The last pinion before a servo's output carries the highest tooth load in the train. Heights are from the underside of the wheel that drives it.

- That wheel: 1.5 mm thick, its hole shaped to ten module 0.3 teeth, 3.29 mm over the tips, pressed on from below; 70 N at its teeth.
- Output wheel: 28 teeth, module 0.3, 25°, shift −0.4, 5.7 mm away, from 1.7 to 5.0 mm; 164 N at stall.
- Two bronze bushes, bore 1.6, each 2 mm long and countersunk 0.1 mm on the side towards the wheel: the upper starts at 5.1 mm, the lower ends at −2.02 mm. Their seats are blind. The lower takes about 90 N.
- Another gear, bore about 1.6 and countersunk 0.1 mm at its top, idles below the wheel up to −0.12 mm.
- Play 0.01 mm in the bushes, 0.02 mm at each thrust face.
- Up to 400 rpm, greased; 5,000 a year.

At 164 N a bored pinion is a poor choice: a 1.6 mm hole would leave 0.44 mm under the 2.49 mm tooth roots. So pinion and shaft are one solid piece, turned and hobbed from 16MnCr5 and case-hardened.

The journals are ground to 1.59 mm. The lower one is the weak spot: 90 N at about 2.9 mm gives 660 MPa in bending before the notch is counted, so both shoulders have R0.1 fillets. The shaft is 10.9 mm long and stops 0.1 mm short of each bush's far end, so it never bottoms.

Ten teeth fit the centre distance. Over the first 1.5 mm they are ground to 3.3 mm to take the wheel; above that they run full to 5.0 mm, across the whole output wheel. Thrust hubs of 2.34 mm, thinner than the roots so that the hob runs out, stand 0.1 mm below and 0.08 mm above, which sets the end float.

The model, in CadQuery:

```python
"""Pinion 4."""

from math import acos, cos, degrees, pi, radians, sin, tan
import cadquery as cq

MODULE = 0.3
PRESSURE_ANGLE, SHIFT, BACKLASH = 25, 0.4, 0.008  # pinions are shifted out, wheels in; backlash for each pinion
ROOT_FILLET, TOPPING = 0.4 * MODULE, 0.08
PINION_TEETH = {1: 7, 2: 8, 3: 10, 4: 10, 5: 10}
FACE_W = {1: 0.6, 2: 0.6, 3: 0.9, 4: 1.5, 5: 3.3}
FIRST_LEVEL, LEVEL_GAP, END_FLOAT = -0.3, 0.2, 0.02  # float at each thrust face; at worst 0.12 stays between two wheels
LEVEL = {mesh: FIRST_LEVEL + sum(FACE_W[k] + LEVEL_GAP for k in range(1, mesh)) for mesh in FACE_W}  # over the deck
BORE_B, GEAR_PLAY = 1.6, 0.01  # the play comes off pin and shaft; with the teeth's, 0.9 degrees at the output
HUB_H, HUB_RELIEF, LEAD_IN, SHOULDER_R = 0.1, 0.15, 0.1, 0.1
PIN_COLLAR_H = 0.3
BUSH_L = 2
BUSH_END_ROOM = 0.1
SHIM_T = 0.1
CEILING = LEVEL[5] + FACE_W[5] + HUB_H
BOSS_Z = 5.5
PIN_SHOULDER = BOSS_Z - PIN_COLLAR_H  # over the deck
BUSH_TOP = LEVEL[2] - END_FLOAT - SHIM_T


def polar(radius, angle):
    return radius * cos(radians(angle)), radius * sin(radians(angle))


def root_d(teeth, shift):
    return MODULE * (teeth + 2 * shift - 2.5)


def pinion_d(mesh):
    """Pinions are turned under their full tip circle, which keeps a land on each tooth."""
    return MODULE * (PINION_TEETH[mesh] + 2 * SHIFT + 2) - TOPPING


def seat_d(gear):
    """Where it carries its wheel, a pinion's teeth are turned down to this."""
    return MODULE * (PINION_TEETH[gear + 1] + 1)


def hub_d(gear):
    """A thrust hub that clears the wheel which this gear's pinion drives."""
    return root_d(PINION_TEETH[gear + 1], SHIFT) - HUB_RELIEF


def pinion_top(gear):
    """The end of a pinion's teeth, over the underside of its wheel."""
    over = {1: LEVEL_GAP - HUB_H - END_FLOAT, 2: LEVEL_GAP - HUB_H - END_FLOAT, 3: HUB_H, 4: 0}[gear]
    return LEVEL[gear + 1] + FACE_W[gear + 1] + over - LEVEL[gear]


def thrust_top(gear):
    """A gear's upper thrust face, over the underside of its wheel: gear 3 reaches the pin's collar, gear 4 the upper bush."""
    return pinion_top(gear) if gear < 3 else {3: PIN_SHOULDER, 4: CEILING}[gear] - END_FLOAT - LEVEL[gear]


def journal_ends():
    """The two ends of the fourth pinion's shaft, from the underside of its wheel."""
    return BUSH_TOP - BUSH_L + BUSH_END_ROOM - LEVEL[4], CEILING + BUSH_L - BUSH_END_ROOM - LEVEL[4]


def flank(teeth, shift, inner_d, outer_d, thinning):
    """Radius and half angle of an involute tooth, from foot to tip."""
    pressure = radians(PRESSURE_ANGLE)
    base_r = MODULE * teeth / 2 * cos(pressure)
    at_base = (pi / 2 + 2 * shift * tan(pressure) - thinning / MODULE) / teeth + tan(pressure) - pressure
    radii = [(inner_d + (outer_d - inner_d) * k / 6) / 2 for k in range(7)]
    rolls = [acos(min(1, base_r / radius)) for radius in radii]
    return [(radius, degrees(at_base - tan(roll) + roll)) for radius, roll in zip(radii, rolls)]


def toothed(teeth, shift, inner_d, outer_d, thinning=BACKLASH, root_fillet=ROOT_FILLET):
    """The outline of a spur gear, with a tooth on +x and a full round in each root."""
    points = flank(teeth, shift, inner_d + 2 * root_fillet, outer_d, thinning)
    pitch = 360 / teeth
    outline = cq.Workplane("XY").moveTo(*polar(points[0][0], -points[0][1]))
    for middle in (k * pitch for k in range(teeth)):
        rising = [polar(radius, middle - half) for radius, half in points]
        falling = [polar(radius, middle + half) for radius, half in reversed(points)]
        outline = (
            outline.spline(rising[1:], includeCurrent=True)
            .threePointArc(polar(outer_d / 2, middle), falling[0])
            .spline(falling[1:], includeCurrent=True)
            .threePointArc(polar(inner_d / 2, middle + pitch / 2), polar(points[0][0], middle + pitch - points[0][1]))
        )
    return outline.close()


def pinion_outline(mesh, tip_d):
    return toothed(PINION_TEETH[mesh], SHIFT, root_d(PINION_TEETH[mesh], SHIFT), tip_d)


gear = 4

seat_r, clear_r = seat_d(gear) / 2, pinion_d(gear + 1)
seat = (
    cq.Workplane("XZ")
    .polyline([(seat_r - LEAD_IN, 0), (clear_r, 0), (clear_r, FACE_W[gear]), (seat_r, FACE_W[gear]), (seat_r, LEAD_IN)])
    .close()
    .revolve(360, (0, 0, 0), (0, 1, 0))
)
teeth = pinion_outline(gear + 1, pinion_d(gear + 1)).extrude(pinion_top(gear)).cut(seat)

# the most loaded pinion is solid, and cut on its own shaft
low, high = journal_ends()
shaft = (
    cq.Workplane("XY", origin=(0, 0, low))
    .circle((BORE_B - GEAR_PLAY) / 2)
    .extrude(high - low)
    # it stands on the pinion two meshes before it
    .union(cq.Workplane("XY").circle(hub_d(gear - 2) / 2).extrude(-HUB_H))
    .union(cq.Workplane("XY").circle(hub_d(gear) / 2).extrude(thrust_top(gear)))
)
shaft = (
    shaft.edges("%CIRCLE")
    .filter(lambda edge: edge.radius() < BORE_B / 2 and low + LEAD_IN < edge.Center().z < high - LEAD_IN)
    .fillet(SHOULDER_R)
)
shaft = shaft.faces("<Z or >Z").edges().chamfer(LEAD_IN)

result = teeth.union(shaft)
```
